- Job: the right-hand landing leg of a 38 kg spraying drone, with a front and a rear foot.
- Datum: the middle of the frame's underside on this side. y runs to the tail and z up, in a plane that leans 10° outward going down.
- Sockets: 20.2 mm bores, 44 mm deep. Their axes cross z = 0 at y = ±213 and spread 20° from z, away from the middle.
- Each socket has an M5 cross bolt 30 mm down its axis, square to the leg and in the vertical plane through it.
- A clamp for a cross brace grips 20 mm diameter on the front leg, from 124 to 168 mm down.
- Ground: at z = -329 below the datum, falling 5° toward the tail.
- Load: 280 N on each foot, square to the ground, in a hard landing.
- Outdoors, with crop chemicals and mud.
- 500 a year.

One length of tube can make both legs and tie them together, with no joint near the ground. I use 20 × 1.5 mm 6061, bent in the T4 temper and then aged to T6.

Each leg runs straight out of its socket to a foot bent at 45 mm radius, and the front one has room for the brace clamp on its straight part. At the foot the tube turns back upward to a level skid 100 mm above the ground, which joins the two feet. The rear leg is longer, because the ground falls away toward the tail.

The rear foot touches 85 mm out from its socket's mouth, measured along the ground. The landing load gives 280 × 0.085 = 24 N m. On the tube's 375 mm³ section that is 64 MPa, well inside what aged 6061 takes.

The two 5.2 mm bolt holes are drilled after bending, so that they sit true to the finished legs. The tube is anodised against the chemicals.

The part in build123d (millimetres):

```python
"""Right hoop."""

import math
from collections import namedtuple
from build123d import *

Bore = namedtuple("Bore", "at along d depth thread", defaults=[0])  # thread: the tapped depth
PITCH = {3: 0.5, 4: 0.7, 5: 0.8, 6: 1.0, 10: 1.0}  # M10 is fine
UP = (0, 0, 1)
SIDES = (1, -1)
NOSE_DOWN, ARM_HEIGHT = 5, 353  # as it stands on its feet
FRAME_BOTTOM = -30
LEG_D, LEG_WALL, LEG_X, LEG_Y, LEG_SPLAY, LEG_RAKE, LEG_RISE, LEG_BEND, SKID_HEIGHT = 20, 1.5, 89, 213, 10, 20, 47, 45, 100
LEG_START = 7
LEG_BOLT = 30


def sin(degrees):
    return math.sin(math.radians(degrees))


def cos(degrees):
    return math.cos(math.radians(degrees))


def rod(at, along, d, length, d_end=None):
    plane = Plane(at, z_dir=along)
    return Solid.make_cone(d / 2, d_end / 2, length, plane) if d_end else Solid.make_cylinder(d / 2, length, plane)


def bored(holes):
    """What drills and taps take out."""
    cuts = [rod(h.at, h.along, h.d - PITCH[h.d] if h.thread else h.d, h.depth) for h in holes if h.thread < h.depth]
    return cuts + [rod(h.at, h.along, h.d, h.thread) for h in holes if h.thread]


def point(place, *at):
    return (place * Pos(*at)).position


def way(place, *direction):
    return (point(place, *direction) - place.position).normalized()


AIR = Pos(0, 0, ARM_HEIGHT) * Rot(NOSE_DOWN, 0, 0)
HOOP = [Pos(side * LEG_X, 0, FRAME_BOTTOM) * Rot(0, -side * LEG_SPLAY, 0) for side in SIDES]


def leg_place(hoop, end):
    """At the top of a leg: z down the leg, x level."""
    down = way(hoop, 0, end * sin(LEG_RAKE), -cos(LEG_RAKE))
    return Plane(point(hoop, 0, end * LEG_Y, 0), x_dir=down.cross(Vector(UP)), z_dir=down).location


LEG = [leg_place(hoop, end) for hoop in HOOP for end in (-1, 1)]


def hoop_corners():
    """The hoop's corners in its own plane: leg, foot and knee at each end. Both feet touch the floor, and the skid is level."""
    place = AIR * HOOP[0]
    height = lambda p: point(place, *p).Z
    slope = Vector(0, way(place, 0, 1, 0).Z, way(place, *UP).Z)
    corners = []
    for end in (-1, 1):
        top, leg, rise = Vector(0, end * LEG_Y, 0), Vector(0, end * sin(LEG_RAKE), -cos(LEG_RAKE)), Vector(0, -end * cos(LEG_RISE), sin(LEG_RISE))
        centre = (rise - leg).normalized() * (LEG_BEND / sin(rise.get_angle(-leg) / 2))
        foot = top + leg * ((LEG_D / 2 + LEG_BEND * slope.length - height(top + centre)) / slope.dot(leg))
        corners.append([top + leg * LEG_START, foot, foot + rise * ((SKID_HEIGHT - height(foot)) / slope.dot(rise))])
    return corners[0] + corners[1][::-1]


def hoop_holes(k):
    return [Bore(point(HOOP[k].inverse() * leg, 0, LEG_D, LEG_BOLT), way(HOOP[k].inverse() * leg, 0, -1, 0), 5.2, 2 * LEG_D) for leg in LEG[2 * k:2 * k + 2]]


k = 1

corners = hoop_corners()
with BuildPart() as part:
    with BuildLine():
        FilletPolyline(*corners, radius=LEG_BEND)
    with BuildSketch(Plane(corners[0], z_dir=corners[1] - corners[0])):
        Circle(LEG_D / 2)
        Circle(LEG_D / 2 - LEG_WALL, mode=Mode.SUBTRACT)
    sweep()
    add(bored(hoop_holes(k)), mode=Mode.SUBTRACT)

result = part.part
```
